The front of a robotic mower rests on two small casters, and this part holds a caster's wheel in its fork. The fork's legs are steel, 2.5 mm thick and 45.8 mm apart over their outer faces, with 8.1 mm holes in line. The wheel turns on two plastic bushes of 8 mm bore, whose middles lie 15 mm to each side of the wheel's. In the worst case one wheel takes the whole mower, 120 N. The part lives in wet grass and mud, and must come out again when a wheel is worn. Mowers are built at 20,000 a year, so 40,000 are needed.

The bushes set the diameter: 7.94 mm runs in their 8 mm bore. Strength isn't the limit. Half the load acts 6.65 mm from the middle of a leg, so 60 × 6.65 / 49 mm³ gives about 8 MPa.

Wet grass calls for stainless steel. At 40,000 a year I head the pin from wire in one blow, which makes no chips. The head, 11 mm across and 2.4 mm high, stops it at one leg.

At the other end a rolled groove, 7.6 mm across and 0.9 mm wide, takes a standard circlip for an 8 mm shaft, so the wheel comes off with pliers. The groove starts 46.4 mm from the head, which leaves 0.6 mm of play over the fork. The tip is chamfered to find the bushes.

The model, in FreeCAD:

```python
"""Caster axle."""

import FreeCAD as App
import Part
from FreeCAD import Vector

AXLE_D = 8
FORK_T = 2.5
FORK_HALF = 20.4


def turned(profile):
    """The solid that a closed profile of (radius, height) sweeps about an upright axis."""
    points = [Vector(r, 0, z) for r, z in profile]
    section = Part.Face(Part.makePolygon(points + points[:1]))
    return section.revolve(Vector(0, 0, 0), Vector(0, 0, 1), 360)


def tube(bore, outside, z0, z1):
    return turned([(bore / 2, z0), (outside / 2, z0), (outside / 2, z1), (bore / 2, z1)])


AXLE_GRIP, AXLE_GROOVE = 2 * (FORK_HALF + FORK_T) + 0.6, (7.6, 0.9)  # groove for a DIN 471 circlip


def axle_profile():
    r = AXLE_D / 2 - 0.03
    return [(0, -2.4), (5.1, -2.4), (5.5, -2), (5.5, 0), (r, 0), (r, AXLE_GRIP + 2.2), (r - 0.5, AXLE_GRIP + 2.7), (0, AXLE_GRIP + 2.7)]


axle = turned(axle_profile())
axle = axle.cut(tube(AXLE_GROOVE[0], AXLE_D + 1, AXLE_GRIP, AXLE_GRIP + AXLE_GROOVE[1]))

result = axle.removeSplitter()
Part.show(result)
```
